The yoke carries a piston's thrust out through a barrel's 8 mm slot. Datum: bore axis and carriage middle; z to the slot. The bore is 50 mm; the barrel's top is at z 32. Two piston halves enter from the ends: tenons 35.95 mm, 44 mm collars at x ±40, 6 mm pins at x ±24. A sealing band passes inside, its 8.8 mm rib up to z 19. A 19 mm steel band passes outside at z 38.2 to 38.5. Ramps 6 mm thick hook onto the neck by 6 mm knobs at x ±37.8, z 29. Coupling blocks 15.94 mm wide sit at x ±70, backs at y -17, M6 bolts at z 47; they take 1,414 N, 37 mm out. End covers at x ±117.5 use M5 screws at y ±11.5, z 48. Two acetal strips 6 mm wide lie on the barrel at y ±14, with 3.5 mm heads in the slider and 0.25 mm play in height. Switches need a 10×3 mm magnet at the back. We build 500 a year.

Tube, neck and slider share one section, so they are extruded together in 6063-T6, with no joint in the load path. Tube and neck are then milled back to 80 mm, while the slider stays 235 mm long.

The neck is 7 mm thick, 0.5 mm clear of the slot on each side. If it alone resists the blocks' side offset, torsion is 3 × 52,300 / (69.6 × 7²) = 46 MPa between the knob holes, well inside this alloy's strength.

The tube is 47 mm outside. It is bored 36 mm in one pass, so that both tenons line up, and has a 5.5 mm wall. An 11 mm wide way in its top clears the band's rib.

A tunnel 21 × 3.5 mm takes the steel band and opens downward beyond the neck. Dovetails under the slider hold plastic strips that limit its roll before the neck touches the slot. The blocks sit in 1 mm deep seats. The top also has eight M5 holes.

CAD program (build123d, mm):

```python
"""Yoke. The origin is the middle of the barrel's square, 7 mm below the bore's axis: z here is the brief's z plus 7."""

from math import radians, tan
from build123d import *

SIDE = 78
HALF = SIDE / 2
BORE_Z = 7  # the bore lies high, so that the slot is short
EDGE = 0.5
DRILL_POINT = 118
TAP_RUN = 3  # pitches by which a core hole is deeper than its thread
PITCH = {4: 0.7, 5: 0.8, 6: 1, 8: 1.25}
CORE = {4: 3.3, 5: 4.2, 6: 5, 8: 6.8}
CLEAR = {5: 5.5, 6: 6.6, 8: 9}
PISTON_PIN_X = 24
PISTON_PIN_HOLE = 6.2  # in the yoke
SLIDER_L, SLIDER_W, SLIDER_Z, SLIDER_TOP = 235, 36, 41, 61
SLIDER_GROOVE_W, SLIDER_GROOVE_DEPTH = 10, 0.8
SLIDER_VOID = (0, 54.2, 13, 7.4)  # y, z, width, height
SLIDER_HOLE, SLIDER_HOLE_Y, SLIDER_TAPPED = 5, 11.5, 7
TUNNEL_W, TUNNEL_Z, TUNNEL_H, TUNNEL_CORNER = 21, 45, 3.5, 6.5
NECK_T, NECK_L, NECK_ROOT = 7, 80, 2
TUBE_D, TUBE_BORE = 47, 36  # bored H7
RIB_WAY_W, RIB_WAY_Z = 11, 27  # lets the seal band's rib through the tube
PISTON_MAGNET, PISTON_MAGNET_SUNK = (10, 3), 0.6  # in the tube's back, 11 mm from the barrel's switch slot
DOVETAIL_Y, DOVETAIL_MOUTH, DOVETAIL_W, DOVETAIL_DEPTH = 14, 2.8, 4, 2.2  # holds a bearing strip
KNOB_D, KNOB_IN, KNOB_Z = 6, 2.2, 36  # holds a ramp to the neck
LID_SCREW = 5
LID_SCREW_Y = 11.5
LID_SCREW_Z = 55
LID_TAPPED = 9.5
LOAD_COLUMNS = (-100, -50, 50, 100)
GLUE_PLAY = 0.1
BLOCK_X = 70
BLOCK_W = 16
BLOCK_SEAT = 1
BOLT = 6
BOLT_Z = 54
BOTH = (1, -1)
FROM_BASE = (Align.CENTER, Align.CENTER, Align.MIN)
X, Y, Z = Vector(1, 0, 0), Vector(0, 1, 0), Vector(0, 0, 1)


def along(at, way):
    """The place whose z axis points along way."""
    return Location(Plane(at, z_dir=way))


def hole(at, way, d, depth, point=True, mouth=0):
    """Cuts a hole from at along way, with the drill's point or a flat floor, and a countersink of diameter mouth."""
    with Locations(along(at, way)):
        Cylinder(d / 2, depth, align=FROM_BASE, mode=Mode.SUBTRACT)
        if mouth:
            Cone(mouth / 2, d / 2, (mouth - d) / 2, align=FROM_BASE, mode=Mode.SUBTRACT)
        if point:
            with Locations((0, 0, depth)):
                Cone(d / 2, 0, d / 2 / tan(radians(DRILL_POINT / 2)), align=FROM_BASE, mode=Mode.SUBTRACT)


def tapped(at, way, d, depth):
    """Cuts a blind metric thread, its core hole and its lead-in."""
    hole(at, way, CORE[d], depth + TAP_RUN * PITCH[d])
    hole(at, way, d, depth, point=False, mouth=d + EDGE)


def both_halves(half):
    """The corners of a section that is symmetric in y."""
    return half + [(-y, z) for y, z in reversed(half)]


def dovetail(play=0):
    """Half of the groove that holds a bearing strip, or with play of the strip's head, as (y, z) from the middle of its mouth."""
    return [(DOVETAIL_MOUTH / 2 - play, 0), (DOVETAIL_W / 2 - play, DOVETAIL_DEPTH)]


def yoke_section(bore=TUBE_BORE):
    with BuildSketch() as section:
        with Locations((0, (SLIDER_Z + SLIDER_TOP) / 2)):
            RectangleRounded(SLIDER_W, SLIDER_TOP - SLIDER_Z, EDGE)
        with Locations((0, BORE_Z)):
            Circle(TUBE_D / 2)
            Rectangle(NECK_T, SLIDER_Z - BORE_Z, align=(Align.CENTER, Align.MIN))
        fillet(section.vertices().filter_by(lambda v: abs(abs(v.X) - NECK_T / 2) < 0.01), NECK_ROOT)
        with Locations((0, BORE_Z)):
            Circle(bore / 2, mode=Mode.SUBTRACT)
            RectangleRounded(RIB_WAY_W, RIB_WAY_Z - BORE_Z, EDGE, align=(Align.CENTER, Align.MIN), mode=Mode.SUBTRACT)
        with Locations(*[(side * DOVETAIL_Y, SLIDER_Z) for side in BOTH]):
            Polygon(*both_halves(dovetail()), align=None, mode=Mode.SUBTRACT)
        with Locations((0, TUNNEL_Z + TUNNEL_H / 2)):
            RectangleRounded(TUNNEL_W, TUNNEL_H, EDGE, mode=Mode.SUBTRACT)
        with Locations(SLIDER_VOID[:2]):
            RectangleRounded(*SLIDER_VOID[2:], 1.5, mode=Mode.SUBTRACT)
        with Locations((0, SLIDER_TOP)):
            RectangleRounded(SLIDER_GROOVE_W, 2 * SLIDER_GROOVE_DEPTH, EDGE, mode=Mode.SUBTRACT)
    return section.sketch


with BuildPart() as yoke:
    extrude(Plane.YZ * yoke_section(), SLIDER_L / 2, both=True)
    for end in BOTH:
        # Tube and neck stay in the middle only, and the tunnel opens downward beyond them
        with BuildSketch(Plane.XY.offset(SLIDER_Z)), Locations((end * (NECK_L + SLIDER_L) / 2, 0)):
            Rectangle(SLIDER_L, SIDE)
        extrude(amount=-SIDE, mode=Mode.SUBTRACT)
        with BuildSketch(Plane.XY.offset(SLIDER_Z)), Locations((end * (NECK_L + SLIDER_L) / 2, 0)):
            RectangleRounded(SLIDER_L, TUNNEL_W, TUNNEL_CORNER)
        extrude(amount=TUNNEL_Z - SLIDER_Z + 1, mode=Mode.SUBTRACT)
        hole((end * (NECK_L / 2 - KNOB_IN), -HALF, KNOB_Z), Y, KNOB_D, SIDE)
        hole((end * NECK_L / 2, 0, BORE_Z), -end * X, TUBE_BORE - 1, EDGE, point=False, mouth=TUBE_BORE + 2 * EDGE)
        hole((end * PISTON_PIN_X, -HALF, BORE_Z), Y, PISTON_PIN_HOLE, SIDE)
        # Seat and bolt hole of a coupling block
        with Locations((end * BLOCK_X, -SLIDER_W / 2, (SLIDER_Z + SLIDER_TOP) / 2)):
            Box(BLOCK_W + GLUE_PLAY, 2 * BLOCK_SEAT, SLIDER_TOP - SLIDER_Z, mode=Mode.SUBTRACT)
        hole((end * BLOCK_X, -HALF, BOLT_Z), Y, CLEAR[BOLT], SIDE)
        for side in BOTH:
            tapped((end * SLIDER_L / 2, side * LID_SCREW_Y, LID_SCREW_Z), -end * X, LID_SCREW, LID_TAPPED)
    for x in LOAD_COLUMNS:
        for side in BOTH:
            tapped((x, side * SLIDER_HOLE_Y, SLIDER_TOP), -Z, SLIDER_HOLE, SLIDER_TAPPED)
    hole((0, TUBE_D / 2, BORE_Z), -Y, PISTON_MAGNET[0] + GLUE_PLAY, PISTON_MAGNET_SUNK + PISTON_MAGNET[1], point=False)

result = yoke.part
```
